Two camera housings on a patrol robot need the same front frame, to carry their windows. All positions are from the lens axis.

- The housing's end is a 108 mm circle with flats that make it 98 mm wide. It has M3 threads at (±20.5, ±35.5). A 1 mm rubber gasket lies between it and the frame.
- The lens's mouth, 42 mm across, sits 1 mm behind the frame and must not be masked. The lens behind the wiped pane is a 20x zoom, whose glass is 40 mm across, with its rim 2 mm deeper than the mouth.
- One housing has a pane 96 mm high, 86 mm wide and 4 mm thick, swept by a wiper. The blade must touch only the pane, so the pane has to stand proud.
- The other has a round window, 50 mm across, set in a mask of the pane's outline. Both are 3 mm thick, to lie flush.
- The wiper's 4 mm shaft comes through 37 mm below the axis and needs an O-ring, 4 x 1.5 mm.
- Rain must stay out, and no screw may stand in the blade's way.
- 400 a year.

One frame has to serve a 4 mm pane and a 3 mm mask. A seat 3 mm deep does both: the mask lies flush, and the pane stands 1 mm proud for the blade.

I mill the frame from 9 mm 6061 plate in two set-ups. Its outline follows the housing, 108 by 98 mm. The seat is 97 by 87 mm, which leaves 0.5 mm round the pane, and 6 mm of metal remains under it. The opening is 44 mm at the back, 1 mm clear of the 42 mm lens all round, and flares to 52 mm at the seat.

The flare is for the view to the sides. The front edge of a straight 44 mm opening would be 9 mm ahead of the glass's rim and 2 mm outside it, so light to that rim would clear it only up to 12° off the axis. A 20x zoom sees about 30° to each side at its wide end, and 34° in the corners. At 34°, light into the lens's mouth is 43.3 mm wide at the frame's back and 51.4 mm at the seat, so the flare clears it.

The other housing's 50 mm window would fall through a 52 mm opening. I ask its designer for a window of 58 mm, which has 3 mm of seat all round, and the mask's designer for a hole of 58.4 mm to suit.

The screws go under the pane. Their heads sit in pockets 6.4 mm wide and 2 mm deep, with 4 mm of metal left beneath. Pane and mask are taped over them, which hides the screws and closes their holes; both peel off for repair.

A 4.1 mm hole passes the wiper shaft, with a pocket 6.5 mm wide and 1.9 mm deep for the O-ring. On the other housing the mask covers it.

CAD program (CadQuery, mm):

```python
"""Bezel."""

import cadquery as cq

CLEAR = {2: 2.4, 2.5: 2.9, 3: 3.4, 4: 4.5, 5: 5.5, 6: 6.6, 8: 9, 10: 11}  # ISO 273 medium
POD_D = 108
POD_X = 49
BEZEL_T = 9
RIB_AT = (41, 71)
GLASS_D = 96
GLASS_X = 43
GLASS_T = 3
APERTURE = 44
FLARE = 52  # the opening at the seat: the zoom sees 34 degrees off its axis in the corners
WIPER_Y = -37
GLASS_SEAT = (GLASS_D + 1, GLASS_X + 0.5)


def flatted(d, x, z0, z1):
    """A disc with a flat on each side."""
    sides = cq.Workplane("XY", origin=(0, 0, z0)).rect(2 * x, 2 * d).extrude(z1 - z0)
    return cq.Workplane("XY", origin=(0, 0, z0)).circle(d / 2).extrude(z1 - z0).intersect(sides)


def glass_seat(z0, z1):
    return flatted(*GLASS_SEAT, z0, z1).edges("|Z").fillet(4)


seat = BEZEL_T - GLASS_T

result = (
    flatted(POD_D, POD_X, 0, BEZEL_T)
    .cut(glass_seat(seat, BEZEL_T))
    .cut(cq.Workplane(obj=cq.Solid.makeCone(APERTURE / 2, FLARE / 2, seat)))
    .copyWorkplane(cq.Workplane("XY", origin=(0, 0, seat)))
    .rarray(*RIB_AT, 2, 2)
    .cboreHole(CLEAR[3], 6.4, 2)
    .copyWorkplane(cq.Workplane("XY", origin=(0, 0, seat)))
    .pushPoints([(0, WIPER_Y)])
    .cboreHole(4.1, 6.5, 1.9)
)
```
